Sliding bar that carries a relay's snap action to two contact blades. 200,000 a year.

- Datum (x, y, z in mm): relay mid-width, relay front, guide floor.
- Guides: y 46.5–50.6, roof z 1.4. Stops at x −3.8 and 7.05, ahead of the guides. Throw 3.1 left.
- Toggle plate: 0.3 thick, reaching back to y 48.1. It pivots at x 12.2, z −7.1, leans 15° right and swings 22° left.
- Opening blade: right face x −13.95, end y 50, z −8.6 to −4.6. Untouched at rest, pushed left on a trip.
- Closing blade: left face x 5.25, same height. It springs left; hold it back at rest. The driver is lowered in past it.
- Reset cone: axis x −6, y 38.7, radius 3.6. It must push the tripped driver back to 1.7.
- Test slide: peg 1.4 round at (16.9, 48.4).
- Blades live, about 0.2 N each.

The forces are small, but contact timing hangs on tenths of a millimetre. PBT-GF30 V0 takes up little moisture, so the 32.5 mm bar keeps its length and its 0.2 mm of play under the guide roof. It is injection moulded.

- **Arm:** it runs between the stops and is 10.85 − 3.1 = 7.75 mm wide, which sets the throw. It reaches forward to y 37.5, past the cone's axis. The cone moves its edge from x −3.8 to −2.4, so the driver returns 1.4 mm, from 3.1 to 1.7.
- **Opening finger:** it stands 0.3 mm off its blade at rest, so the contact keeps its full force.
- **Closing finger:** it holds the other blade back and releases it as the bar moves. A ramp at its foot pushes that blade aside while the driver is lowered in.
- **Notch:** 0.5 mm wide near the top for little lost motion, and 1.6 mm at the bottom, because the toggle plate tilts as it swings.
- **Test slide:** a 1.5 mm hole takes its peg.

The model, in FreeCAD:

```python
"""Driver. Carries the toggle's throw to the contact leaves; the reset cone pushes its arm, which runs between the barriers"""

import FreeCAD as App
import Part
from FreeCAD import Vector
from math import radians, tan

DRAFT = 0.55
WALL = 1.2
PLAY = 0.2
SIDES = (-1, 1)
AUX_PITCH = 8.7
AUX_X = [k * AUX_PITCH for k in range(-2, 3)]
PEG_D = 1.5
TOGGLE_X, TOGGLE_Y, TOGGLE_Z, TOGGLE_LEAN = 12.2, 44.2, 51.5, 15
TOGGLE_W = 7.8
DRIVER_Y, DRIVER_Z, DRIVER_END, DRIVER_NOTCH = (46.6, 50.4), 58.6, 18.9, (0.5, 1.6)
THROW, FREE_THROW = 3.1, 0.3  # NC opens at 0.55, NO shuts at 1.25, the toggle's centre is at 2.2
LEAF_T = 0.15
LEAF_X = 3.3
LEAF_Z = 52
BARRIER_X = 7.5
RESET_X = -6
BUTTON_Y = 38.7
STEM_D = 4.3
TEST_X = 16.9
TEST_Y = 47.4
TEST_PEG_Y = 1
NC_LEAF_X, NO_LEAF_X = AUX_X[0] + LEAF_X + LEAF_T, AUX_X[3] - LEAF_X - LEAF_T
TRIP_STOP_X, HOME_STOP_X = RESET_X + STEM_D / 2 + 0.05, BARRIER_X - WALL / 2 + 0.15
NOTCH_Z = DRIVER_Z + WALL - PLAY / 2
DRIVER_NOTCH_X = TOGGLE_X + (NOTCH_Z - TOGGLE_Z) * tan(radians(TOGGLE_LEAN))


def pad(x, y, z, draft=DRAFT):
    """A block over the spans x, y and z, narrowing from z[0] to z[1] by the draft."""
    outlines = []
    for height, inset in ((z[0], 0), (z[1], abs(z[1] - z[0]) * tan(radians(draft)))):
        x0, x1 = x[0] + inset, x[1] - inset
        y0, y1 = y[0] + inset, y[1] - inset
        outlines.append(Part.makePolygon([Vector(x0, y0, height), Vector(x1, y0, height), Vector(x1, y1, height),
                                          Vector(x0, y1, height), Vector(x0, y0, height)]))
    return Part.makeLoft(outlines, True, True)


def prism(span, corners):
    """An outline in x and z, extruded over a span of y."""
    points = [Vector(x, span[0], z) for x, z in corners]
    return Part.Face(Part.makePolygon(points + points[:1])).extrude(Vector(0, span[1] - span[0], 0))


left, arm, front = NC_LEAF_X + FREE_THROW, TRIP_STOP_X + THROW, BUTTON_Y - WALL
fingers, middle, (waist, mouth) = (DRIVER_Y[1] - 1.6, DRIVER_Y[1] - PLAY), LEAF_Z - DRIVER_Z, DRIVER_NOTCH

driver = Part.makeBox(DRIVER_END - left, DRIVER_Y[1] - DRIVER_Y[0], WALL, Vector(left, DRIVER_Y[0], 0))
driver = driver.fuse(prism((front, DRIVER_Y[0]), [(arm, PLAY), (arm + PLAY, 0), (HOME_STOP_X, 0), (HOME_STOP_X, WALL), (arm, WALL)]))
# Fingers lift the leaves; a ramp on the NO finger opens its leaf as the driver goes in
driver = driver.fuse(pad((left, left + 1.5), fingers, (0, middle - 1)))
driver = driver.fuse(pad((NO_LEAF_X - 2.4, NO_LEAF_X + 0.05), fingers, (0, middle - 3.5)))
driver = driver.cut(prism(DRIVER_Y, [(NO_LEAF_X + 0.1, middle - 0.3), (NO_LEAF_X + 0.1, middle - 3.5), (NO_LEAF_X - 1.5, middle - 3.5)]))
flank = [(mouth / 2, 0), (waist / 2, WALL - PLAY), (waist / 2, WALL)]
driver = driver.cut(prism((DRIVER_Y[0], TOGGLE_Y + TOGGLE_W / 2 + 0.3),
                          [(DRIVER_NOTCH_X + side * x, z) for side in SIDES for x, z in flank[::side]]))
driver = driver.cut(Part.makeCylinder(PEG_D / 2, WALL, Vector(TEST_X, TEST_Y + TEST_PEG_Y, 0)))

result = driver.removeSplitter()
Part.show(result)
```
